- Job: lead a robot joint's cables through its hollow motor, and carry the output's angle back to a magnetic code ring behind the motor.
- Datum: the tube's end face at the output. Distances run toward the motor.
- Output hub: 20 mm bore from 0.15 to 14.35 mm. It drives the tube.
- Motor shaft: 21 mm bore from 36.3 to 116.4 mm, turning round the tube at up to 3,000 rpm.
- Code-ring hub: 20 mm bore from 124.8 mm to a stop at 130.7 mm, held by a soft-tipped set screw. This end must run true within 0.03 mm.
- The passages beyond both ends have 18 mm bores; cables must not catch on a step.
- Allow 0.05 N m of drag from seal and bearing. Grease reaches the outside near the gear.
- 1,600 a year.

The code ring reads the output correctly only if the tube hardly twists and never touches the motor shaft. I use 6061-T6 tube, sawn to 129.9 mm and ground to 19.96 mm outside. Aluminium is light and doesn't disturb the magnetic ring.

The 18 mm bore lines up with the passages at both ends and leaves a wall of just under 1 mm. That is stiff enough: 0.05 N m over the 110 mm between the hubs twists it by 50 × 110 / (26,000 × 5,277) = 0.00004 rad, about 8 arcseconds.

In the output hub, 0.02 mm a side is left for adhesive, and a jig holds the far end true while it cures. Round the tube, the motor shaft has 0.52 mm of air a side. The length stops 0.8 mm short of the ring hub's step, so the ring can be set axially. All end edges have 0.3 mm chamfers, which spare the cables and ease assembly.

CAD program (CadQuery, mm):

```python
"""Cable tube 25. z points to the output; the brief's datum, the tube's end face there, lies at z = 46.3."""

import cadquery as cq

EDGE = 0.3  # lead-in on turned edges
GLUE_GAP = 0.04
TUBE_D = 20
HUB_TOP = 46.3
TUBE_Z = -83.6
TUBE_WALL = 1


def make_cable_tube():
    """It is bonded in the output hub in a jig that holds its tail true within 0.03."""
    return (
        cq.Workplane("XY", origin=(0, 0, TUBE_Z))
        .circle((TUBE_D - GLUE_GAP) / 2)
        .circle(TUBE_D / 2 - TUBE_WALL)
        .extrude(HUB_TOP - TUBE_Z)
        .edges("%CIRCLE")
        .chamfer(EDGE)
    )


result = make_cable_tube()
```
